In a hand hoist's screw brake, a gear screws along the shaft to clamp or release. This part, fixed to the shaft, limits how far the gear can open. Heights are from the shaft's shoulder, 14 mm across.

- Shaft: hexagon 9.9 mm across flats, 10.4 mm long, then an M8 thread. A nut and a 16 mm washer clamp the part.
- Gear: a round pocket of 24 mm diameter, its floor 0.8 mm below the shoulder, with a 45° wide block between radii 8.8 and 12 mm.
- A handwheel with a 17.6 mm hole lies on the gear's outer face, which is 7.8 mm high when new and 5.3 mm when the brake is worn.
- Opening from clamped, with a new brake: 15 to 21°. Closing: at least 90° for wear.
- The thread has five starts, so the gear can begin at any of five angles, 72° apart. The opening is set at the bench, without fitting.
- Hand torque on a jammed chain: 60 N m.
- Outdoor use; 20,000 a year.

Setting the angle is the main problem. A six-point bore moves the cam in 60° steps, which with the gear's 72° starts gives 12° steps, too coarse for a 6° window. A twelve-point bore moves it by 30°, and together they reach every 6°.

That bore and the tab would take several cuts in bar. Metal injection moulding forms both at once, in 42CrMo4 hardened to 45 HRC and zinc plated. Steel this hard can crack from the hydrogen it takes up in plating, so the cams are baked overnight at about 200 °C, starting within four hours of the bath. The outside tapers slightly to leave the mould.

The hub is 17 mm across at its foot and passes through the handwheel with 0.4 mm a side. It is 10.9 mm high, 0.5 mm more than the hexagon, so the nut clamps the cam and not the shaft's end.

The tab reaches 11.7 mm radius and is 40° wide, which leaves far more than 90° for closing. At 5 mm high it stays 0.3 mm under the handwheel when the brake is worn. A torque of 60 N m puts 5.9 kN on it, or about 200 MPa of shear at its root.

The part in CadQuery (millimetres):

```python
"""Stop cam."""

import cadquery as cq
from math import cos, radians, sin

HUB_Z = 18.6
HUB_FLANGE = 4
DISC_T = 2.5
RATCHET_T = 4.8
WEAR = DISC_T  # the brake still clamps with both discs worn to half; they are renewed at 0.5 each
RATCHET_Z = HUB_Z + HUB_FLANGE + DISC_T
CHANGE_Z = RATCHET_Z + RATCHET_T + DISC_T
CHANGE_H = 22
CAM_D = 17
CAM_TOP = 57.5
CAM_HEX = 10
CAM_TAB_R = 11.7
CAM_TAB_H = 5
CAM_TAB_ANGLE = 40
CAM_Z = CHANGE_Z + CHANGE_H - WEAR - 0.3 - CAM_TAB_H
CAM_H = CAM_TOP - CAM_Z


def polar(r, angle):
    return r * cos(radians(angle)), r * sin(radians(angle))


def cam_bore(z0, z1):
    """Twelve points, as in a socket; with the screw's five starts they set the free angle in steps of 6 degrees."""
    hexagon = (
        cq.Workplane("XY", origin=(0, 0, z0))
        .polygon(6, CAM_HEX / cos(radians(30)))
        .extrude(z1 - z0)
    )
    return hexagon.union(hexagon.rotate((0, 0, 0), (0, 0, 1), 30))


plan = (
    cq.Sketch()
    .arc(
        polar(CAM_TAB_R, -CAM_TAB_ANGLE / 2),
        (CAM_TAB_R, 0),
        polar(CAM_TAB_R, CAM_TAB_ANGLE / 2),
    )
    .segment(polar(CAM_D / 2, CAM_TAB_ANGLE / 2))
    .arc((-CAM_D / 2, 0), polar(CAM_D / 2, -CAM_TAB_ANGLE / 2))
    .close()
    .assemble()
    .vertices()
    .fillet(0.5)
)

collar = cq.Solid.makeCone(
    CAM_D / 2 - 0.1, CAM_D / 2 - 0.17, CAM_H - CAM_TAB_H, pnt=cq.Vector(0, 0, CAM_TAB_H)
)

result = (
    cq.Workplane("XY")
    .placeSketch(plan)
    .extrude(CAM_TAB_H, taper=0.6)
    .union(cq.Workplane(obj=collar))
    .cut(cam_bore(0, CAM_H))
)
```
